- Carries the two batteries of a six-rotor aircraft, between its four legs and above its cargo box.
- Datum: the aircraft's centre, x to the right, y aft.
- Batteries: each 72 wide, 196 long and 80 mm high, centred at x = ±37. Together they weigh 4 kg, and 2.5 g makes that 98 N.
- Two 20 mm hook-and-loop straps go round both batteries and under the tray, at y = ±40.
- Clamps on the legs offer level faces below the tray, each with two M3 threads: x = ±125.6, y = ±70 and ±80.
- Four rubber buffers with M5 threads hang below at x = ±40, y = ±110, to meet the box if it jumps.
- The legs' inner sides are about 136 mm from the centre at this height.
- Outdoors; 60 a year.

The load is light but the supports are far apart, so the tray is a flat plate with arms, laser-cut from 2 mm 7075 and anodised.

The deck is 160 x 244 mm, which holds both batteries and the buffers. Two wings, 26 mm wide and 262 mm long overall, run out to the leg clamps. Each wing end carries 24.5 N at 45.5 mm from the deck's edge, which is 1.1 N m. On a 26 x 2 mm section that is 64 MPa.

Four slots, 24 x 3 mm, stand just outside the batteries at x = ±73.5, so the straps pull straight down their sides. Six windows of 52 x 28 mm take out weight under the batteries and leave ribs between them. All outside and inside corners have a 6 mm radius, which also eases the stress where wings meet deck. Clear holes for M3 and M5 complete it; no bends are needed.

CAD program (build123d, mm):

```python
"""Tray."""

import math
from build123d import *

CLEAR = {3: 3.4, 4: 4.5, 5: 5.5}
SPLAY = 19
SKID_X = 264
LEG_Y = 75
SKID_PAD_D = 34
SKID_Z = SKID_PAD_D / 2
COS = math.cos(math.radians(SPLAY))
TRAY_Z, TRAY_T = 363, 2
TRAY_DECK, TRAY_WING = (160, 244), (262, 26)
TRAY_RUN = (TRAY_Z - TRAY_T - SKID_Z) / COS
TRAY_SCREWS = [(-20, -5), (-20, 5)]
BATTERY = (72, 196, 80)
BATTERY_X = 37
BATTERY_STRAP_Y, BATTERY_STRAP_W, BATTERY_STRAP_T = 40, 20, 1
BUFFER_X = 40
BUFFER_Y = 110
SIDES = [Rot(0, 0, a) for a in (0, 180)]
SKIDS = [side * Pos(SKID_X, 0, SKID_Z) * Rot(0, -SPLAY, 0) for side in SIDES]
LEGS = [(skid * Pos(0, end * LEG_Y, 0), end) for skid in SKIDS for end in (-1, 1)]  # with the way that is outward along its y
LEVEL = Rot(0, SPLAY, 0)  # from a leg's axes back to level ones
CORNERS = [(-1, -1), (1, -1), (1, 1), (-1, 1)]
BUFFERS = [(x * BUFFER_X, y * BUFFER_Y) for x, y in CORNERS]
TRAY_HOLES = [(p.X, p.Y) for leg, _ in LEGS for x, y in TRAY_SCREWS for p in [(leg * Pos(0, 0, TRAY_RUN) * LEVEL * Pos(x, y, 0)).position]]

strap_x = BATTERY_X + BATTERY[0] / 2 + BATTERY_STRAP_T / 2
with BuildPart() as tray:
    with BuildSketch() as face:
        Rectangle(*TRAY_DECK)
        with Locations((0, -LEG_Y), (0, LEG_Y)):
            Rectangle(*TRAY_WING)
        fillet(face.vertices(), 6)
        with GridLocations(2 * BATTERY_X, 2 * BATTERY_STRAP_Y / 2, 2, 3):
            RectangleRounded(52, 28, 6, mode=Mode.SUBTRACT)
        with GridLocations(2 * strap_x, 2 * BATTERY_STRAP_Y, 2, 2):
            SlotOverall(BATTERY_STRAP_W + 4, 3, rotation=90, mode=Mode.SUBTRACT)
        with Locations(*TRAY_HOLES):
            Circle(CLEAR[3] / 2, mode=Mode.SUBTRACT)
        with Locations(*BUFFERS):
            Circle(CLEAR[5] / 2, mode=Mode.SUBTRACT)
    extrude(amount=TRAY_T)

result = tray.part
```
